- Outer side plate of an exoskeleton's thigh; one piece for both legs.
- Datum: hip axis, shortest setting; x forward, y up, angles clockwise from up.
- Hip motor, 90 mm wide, passes at the datum or up to 25 higher.
- Spring-tensioning drive at (0, −150): 92 mm rim; ten M4 on R51, every 30° except 0° and 180°. Its plug, 20 mm wide, dips through at y −90 to −79.
- Knee bearing housing at (0, −450): 130 mm spigot; ten M4 on R70, every 30° from −3°, except 117° and 237°.
- Rails: M4 at x ±62, y −63, −121, −205, −243, −281, −319.
- Cover: M3 at (±72, −78), (±74, −435), or 12.5 or 25 higher.
- Edge shells: 2.9 mm screws at (±72.5, −100), (±66, −345), (±69, −378).
- Sensor bracket: M4 at (−47.4, −96.3), (−47.4, −84.3). Cable clip: M4 at (−68, −33).
- Load: the spring's 4.6 kN toward the knee, 50 mm inside.
- Four yearly.

The spring's pull is the hard case: 4.6 kN × 50 mm tries to tip the drive out of the plate with about 230 N m. A 5 mm plate alone would flex, so the rails take it. Their screws at −121 and −205 lie close beside the drive, 84 mm apart, and see about 1.4 kN each.

With the rails doing that work, 5 mm of 7075-T6 is enough for the threads that hold the drive.

- **Hip:** a cut-out of R57 clears the motor by 12 mm. The front upper corner is cut away down to y = −45; the rear horn carries the cable clip.
- **Motor plug:** a 30 × 44 mm slot.
- **Cover:** three M3 threads at each of four places, so the cover can stay with the hip as the thigh lengthens.
- **Window:** an ellipse of 52 × 120 mm saves about 70 g.

All holes go through, so the plate is routed from one face and can be turned over for the other leg.

The part in FreeCAD (millimetres):

```python
"""Outer plate."""

import math
import FreeCAD as App
import Part
from FreeCAD import Vector

THIGH = 450
CLEAR = {3: 3.4, 4: 4.5, 5: 5.5, 6: 6.6, 8: 9}
REDUCER_R = 55
RING_PILOT_R = 46
RING_CIRCLE, RING_ANGLES = 51, [a for a in range(30, 360, 30) if a != 180]
TAB_W, TAB_R = 26, 72  # the motor's Hall board
PLATE_T = 5
KNEE_R, THIGH_EDGE = 81, [(74.5, -350), (74.5, -150), (76, -12)]  # tangent arcs, from the knee up
PRETENSION_Y = -150
WINDOW_Y, WINDOW = -290, (52, 120)
RAIL_X = 62
RAIL_SCREWS = (-63, -121, -205, -243, -281, -319)
LENGTH_STEP = 12.5
TRUNK_CLIP = (-68, -33)
POT_R = 67
CRANK_POT_ANGLE = 333
BRACKET_SCREWS = [(-17, -6), (-17, 6)]
REST = -3  # degrees by which the knee housing's screw circle is turned
HOUSING_CIRCLE = 70
HOUSING_PILOT_R = 65
POST_ANGLES = (120, 240)
HOUSING_ANGLES = [a for a in range(0, 360, 30) if a not in POST_ANGLES]
SIDE_BOSSES, KNEE_BOSS = ((72.5, -100), (66, -345)), (69, -378)
COVER_SCREWS = ((72, -78), (74, -435))  # the cover moves with the hip: the outer plate has these threads for each thigh length


def polar(radius, angles, centre=(0, 0)):
    """Places on a circle; angles run from +y toward +x."""
    return [(centre[0] + radius * math.sin(math.radians(a)), centre[1] + radius * math.cos(math.radians(a))) for a in angles]


def both(places):
    return [(way * x, y) for x, y in places for way in (-1, 1)]


def holes(shape, places, d):
    return shape.cut([Part.makeCylinder(d / 2, PLATE_T, Vector(x, y, 0)) for x, y in places])


def upright(shape):
    return [e for e in shape.Edges if e.BoundBox.ZLength > PLATE_T / 2]


def thigh_edge():
    """The front edge of the thigh plates, from the knee up to the hip."""
    edges = []
    start, tangent = Vector(KNEE_R, -THIGH, 0), Vector(0, 1, 0)
    for x, y in THIGH_EDGE:
        end = Vector(x, y, 0)
        length = (end - start).Length
        chord = (end - start).normalize()
        along = tangent.dot(chord)
        middle = start + (tangent + chord) * (length / 2 / (1 + along))
        edges.append(Part.Arc(start, middle, end).toShape())
        start, tangent = end, chord * (2 * along) - tangent
    return edges


def thigh_outline():
    front = thigh_edge()
    rear = [e.mirror(Vector(0, 0, 0), Vector(1, 0, 0)) for e in reversed(front)]
    knee = Part.Arc(Vector(-KNEE_R, -THIGH, 0), Vector(0, -THIGH - KNEE_R, 0), Vector(KNEE_R, -THIGH, 0)).toShape()
    hip = Part.makeLine(*[Vector(x, y, 0) for x, y in both(THIGH_EDGE[-1:])])
    return Part.Face(Part.Wire([knee, *front, hip, *rear]))


KNEE = (0, -THIGH)
HOUSING_SCREWS = polar(HOUSING_CIRCLE, [REST + a for a in HOUSING_ANGLES], KNEE)
FRONT_RAIL_HOLES, REAR_RAIL_HOLES = ([(x, y) for y in RAIL_SCREWS] for x in (RAIL_X, -RAIL_X))
RAIL_HOLES = FRONT_RAIL_HOLES + REAR_RAIL_HOLES
CRANK_POT = polar(POT_R, [CRANK_POT_ANGLE], (0, PRETENSION_Y))[0]
BRACKET_HOLES = [(CRANK_POT[0] + x, CRANK_POT[1] + y) for x, y in BRACKET_SCREWS]
COVER_HOLES = both([(x, y + k * LENGTH_STEP) for x, y in COVER_SCREWS for k in range(3)])
SHELL_HOLES = both([*SIDE_BOSSES, KNEE_BOSS])

plate = thigh_outline().extrude(Vector(0, 0, PLATE_T))
plate = plate.cut(Part.makeCylinder(REDUCER_R + 2, PLATE_T))
plate = plate.cut(Part.makeBox(90, 45, PLATE_T, Vector(0, -45, 0)))
plate = plate.makeFillet(4, [e for e in upright(plate) if e.CenterOfMass.y > -46])

window = Part.Ellipse(
    Vector(0, WINDOW_Y + WINDOW[1] / 2, 0),
    Vector(-WINDOW[0] / 2, WINDOW_Y, 0),
    Vector(0, WINDOW_Y, 0),
)
plate = plate.cut(Part.Face(Part.Wire(window.toShape())).extrude(Vector(0, 0, PLATE_T)))

slot = Part.makeBox(TAB_W + 4, 44, PLATE_T, Vector(-(TAB_W + 4) / 2, PRETENSION_Y + TAB_R - 15 - 22, 0))
plate = plate.cut(slot.makeFillet(5, upright(slot)))

plate = holes(plate, [KNEE], 2 * HOUSING_PILOT_R)
plate = holes(plate, [(0, PRETENSION_Y)], 2 * RING_PILOT_R)
plate = holes(plate, polar(RING_CIRCLE, RING_ANGLES, (0, PRETENSION_Y)) + BRACKET_HOLES + [TRUNK_CLIP], 4)
plate = holes(plate, RAIL_HOLES + HOUSING_SCREWS, CLEAR[4])
plate = holes(plate, SHELL_HOLES, CLEAR[3])
plate = holes(plate, COVER_HOLES, 3)

result = plate.removeSplitter()
Part.show(result)
```
